We need a cover for the electronics of a toy quadcopter. Lamps on the board must shine through it, and a 2.4 GHz aerial lies inside.

All sizes are in mm from the midpoint of the four rotors at ground level, x toward the tail. The board's top is at z 23.4. It reaches from x -24.5 to 21.4 and to y ±20.4. The cover is held at (0, ±18) by 1.4 x 6 screws, heads 2.7 dia x 1.15, which pass through the 0.8 board into posts. Round propeller guards, 34 dia and up to z 22, stand at (±23, ±23), and the blades turn inside them. Frame rails 0.85 wide, top z 20.8, run along x and pass under the cover's edge at (±11.3, ±9.2). Frame webs 0.7 thick, top z 19, run from guard to guard, with their outer faces at x -19.6 and 22.2 and at y ±19.6; the cover's edge crosses them. The aerial reaches z 31.8 on the centre line. Nothing may stand above z 40.

A bad landing puts 10 N on top. Volume is 200,000 a year, at low cost.

The cover has to be clear, pass radio waves and survive falls, so it is clear ABS (MABS), injection moulded in a polished tool. The wall is 1 mm.

Its plan is a cross: the flanks are hollowed round the four guards, and the nose, tail and cheeks reach out between them. The crown is at z 34, which leaves about 1 mm over the aerial. The rim is at z 19, so the skirt covers the board's edge. Four notches in the rim rise to z 21, 0.2 mm above the rails.

Two bosses, 4.9 mm across, stand on the board at the screws. Each takes 5 N; at its weakest, beside the screw head, a ring of 12.6 mm² is left, so the stress is only 0.4 MPa. The heads sink into 3 mm wells with a 1 mm floor, so 6 - 1 - 0.8 = 4.2 mm of screw reaches into the post. Bosses, wells and notches all taper along z, so the piece leaves the tool without slides.

The part in build123d (millimetres):

```python
"""Canopy."""

import functools
from build123d import *

ON_FLOOR = (Align.CENTER, Align.CENTER, Align.MIN)
HANGING = (Align.CENTER, Align.CENTER, Align.MAX)
CORNERS = ((-1, -1), (1, -1), (1, 1), (-1, 1))
WALL = 0.7  # of the frame, not of this cover; it helps to place the rails
WEB_TOP = 19
RAIL_END_Z = 20.8
POST_AT = 18
REAR_POST_AT = 14.8  # the fourth screw, which holds the board only
POSTS = ((0, -POST_AT), (0, POST_AT), (-POST_AT, 0), (REAR_POST_AT, 0))
CELL_W = 17
CELL_PLAY = 0.3
RAIL_Y = CELL_W / 2 + CELL_PLAY + WALL / 2
CANOPY_WALL = 1
CANOPY_FOOT, CANOPY_SKIRT = 16, 21  # the ribs start below the rim, which is cut level with the webs
CANOPY_RIBS = (
    ((-26.5, 5.7), (-26.5, 5.2, 24.6), (-26.5, 4.8, 27.0), (-26.5, 3.2, 28.2), 28.6),
    ((-23.0, 5.6), (-23.0, 5.2, 25.2), (-23.0, 4.9, 28.2), (-23.0, 3.6, 29.5), 29.9),
    ((-18.5, 6.2), (-18.4, 5.7, 25.2), (-18.5, 5.2, 29.0), (-18.7, 4.0, 31.2), 31.6),
    ((-14.2, 8.0), (-13.8, 7.2, 25.0), (-13.9, 5.7, 29.2), (-14.6, 4.3, 32.5), 32.9),
    ((-10.6, 10.7), (-9.8, 9.9, 25.0), (-9.7, 6.8, 29.0), (-10.8, 4.5, 33.4), 33.7),
    ((-7.9, 14.3), (-7.2, 13.9, 25.6), (-6.6, 8.1, 28.8), (-7.6, 4.7, 33.8), 34.0),
    ((-6.1, 18.5), (-5.7, 18.3, 25.9), (-4.3, 9.0, 28.7), (-4.8, 4.8, 33.9), 34.1),
    ((-4.7, 22.6), (-4.4, 22.2, 25.2), (-2.2, 9.5, 28.6), (-2.3, 4.9, 33.9), 34.1),
    ((0.0, 23.6), (0.0, 23.1, 25.7), (0.0, 9.7, 28.6), (0.0, 4.9, 33.8), 34.0),
    ((4.7, 22.6), (4.4, 22.1, 25.4), (2.2, 9.5, 28.5), (2.3, 4.9, 33.7), 33.9),
    ((6.1, 18.5), (5.8, 18.1, 26.6), (4.4, 9.0, 28.5), (4.8, 4.9, 33.4), 33.6),
    ((7.9, 14.3), (7.4, 13.6, 26.6), (6.8, 8.1, 28.4), (7.6, 4.8, 32.9), 33.2),
    ((10.6, 10.7), (9.7, 9.5, 25.5), (9.9, 6.8, 28.2), (10.8, 4.6, 32.1), 32.4),
    ((14.2, 8.0), (13.6, 7.0, 24.5), (14.0, 5.7, 27.9), (14.6, 4.5, 31.1), 31.4),
    ((18.5, 6.2), (18.3, 5.6, 23.8), (18.5, 5.2, 27.3), (18.7, 4.4, 29.8), 30.1),
    ((23.0, 5.6), (23.0, 5.3, 23.3), (23.0, 5.0, 26.3), (23.0, 4.2, 28.2), 28.5),
    ((26.5, 5.8), (26.5, 5.4, 22.9), (26.5, 5.1, 25.4), (26.5, 4.0, 26.9), 27.2),
)
CANOPY_NOSE = ((-3.1, 27.4, 0.88), (-5.3, 25.4, 0.62), (-6.5, 21, 0.5), (-7.1, CANOPY_FOOT, 0.48))
CANOPY_TAIL = ((2.3, 26.5, 0.95), (3.8, 25.2, 0.76), (4.05, 21, 0.74), (4.4, CANOPY_FOOT, 0.73))
WELL_D, BOSS_D, SCREW_HOLE = 3, 4.9, 1.6
RAIL_NOTCH_X, RAIL_NOTCH_W, RAIL_NOTCH_ANGLE, RAIL_NOTCH_PLAY = 11.3, 4, 50, 0.2  # the rim straddles the rails behind each duct
BOARD_Z, BOARD_T = 22.6, 0.8
BOARD_TOP = BOARD_Z + BOARD_T
SCREW_SEAT = BOARD_TOP + CANOPY_WALL


def canopy_rib(rim, knee, flank, shoulder, crown):
    """The control points of one rib, from rim to rim."""
    foot = Vector(*rim, CANOPY_FOOT)
    skirt = foot + (Vector(knee) - foot) * 0.4
    half = [foot, Vector(skirt.X, skirt.Y, CANOPY_SKIRT), Vector(knee), Vector(flank), Vector(shoulder)]
    return [*half, Vector(shoulder[0], 0, crown), *(Vector(p.X, -p.Y, p.Z) for p in reversed(half))]


def hood(rib, steps):
    """The ribs that close the nose or the tail."""
    shares = [(p.Z - CANOPY_FOOT) / (rib[len(rib) // 2].Z - CANOPY_FOOT) for p in rib]
    return [[Vector(p.X + reach * (0.2 + 0.8 * h), p.Y * (1 - (1 - width) * h**3), CANOPY_FOOT + (top - CANOPY_FOOT) * h) for p, h in zip(rib, shares)]
            for reach, top, width in steps]


def faired(points):
    """Twice as many points, on the way to the cubic spline that these control."""
    out = [points[0]]
    for a, b, c in zip(points, points[1:], points[2:]):
        out += [(a + b) / 2, (a + b * 6 + c) / 8]
    return [*out, (points[-2] + points[-1]) / 2, points[-1]]


@functools.cache
def canopy_body(wall=0.0):
    """The canopy as one smooth solid down to the ribs' feet; with a wall, the room inside it."""
    ribs = [canopy_rib(*row) for row in CANOPY_RIBS]
    net = [*reversed(hood(ribs[0], CANOPY_NOSE)), *ribs, *hood(ribs[-1], CANOPY_TAIL)]
    for _ in range(4):
        net = list(zip(*(faired(row) for row in net)))
    last_row, last_column = len(net) - 1, len(net[0]) - 1

    def inset(i, j):
        k = min(max(j, 1), last_column - 1)
        along = net[min(i + 1, last_row)][k] - net[max(i - 1, 0)][k]
        point = net[i][j] + along.cross(net[i][k + 1] - net[i][k - 1]).normalized() * wall
        return Vector(point.X, point.Y, CANOPY_FOOT) if i in (0, last_row) or j != k else point

    skin = Face.make_surface_from_array_of_points([[inset(i, j) for j in range(last_column + 1)] for i in range(last_row + 1)], tol=0.02, min_deg=3)
    return Solid(Shell([skin, Face(skin.outer_wire())]))


def canopy_bosses():
    """The two bosses under the cheeks, which stand on the board and end inside the wall."""
    with BuildPart() as bosses:
        with Locations(*[(x, y, BOARD_TOP) for x, y in POSTS[:2]]):
            Cone(BOSS_D / 2, BOSS_D / 2 + 0.1, 5, align=ON_FLOOR)
    return bosses.part


def canopy_wells():
    """The wells in which the screw heads sit, with their holes."""
    with BuildPart() as wells:
        with Locations(*[(x, y, SCREW_SEAT) for x, y in POSTS[:2]]):
            Cone(WELL_D / 2 - 0.05, WELL_D / 2 + 0.05, 5, align=ON_FLOOR)
            Cylinder(SCREW_HOLE / 2, CANOPY_WALL, align=HANGING)
    return wells.part


def canopy_notches():
    """Four notches in the rim, square to the wall, which clear the frame's rails."""
    with BuildPart() as notches:
        with BuildSketch(Plane.XY.offset(WEB_TOP)):
            with Locations(*[Location((sx * RAIL_NOTCH_X, sy * RAIL_Y), sx * sy * RAIL_NOTCH_ANGLE) for sx, sy in CORNERS]):
                Rectangle(RAIL_NOTCH_W, RAIL_NOTCH_W)
        extrude(amount=RAIL_END_Z + RAIL_NOTCH_PLAY - WEB_TOP, taper=3)
    return notches.part


def canopy_room():
    with BuildPart() as room:
        add(canopy_body(CANOPY_WALL))
        add(canopy_bosses(), mode=Mode.SUBTRACT)
    return room.part


with BuildPart() as canopy:
    add(canopy_body())
    split(bisect_by=Plane.XY.offset(WEB_TOP))
    add(canopy_room(), mode=Mode.SUBTRACT)
    add(canopy_wells(), mode=Mode.SUBTRACT)
    add(canopy_notches(), mode=Mode.SUBTRACT)

result = canopy.part
```
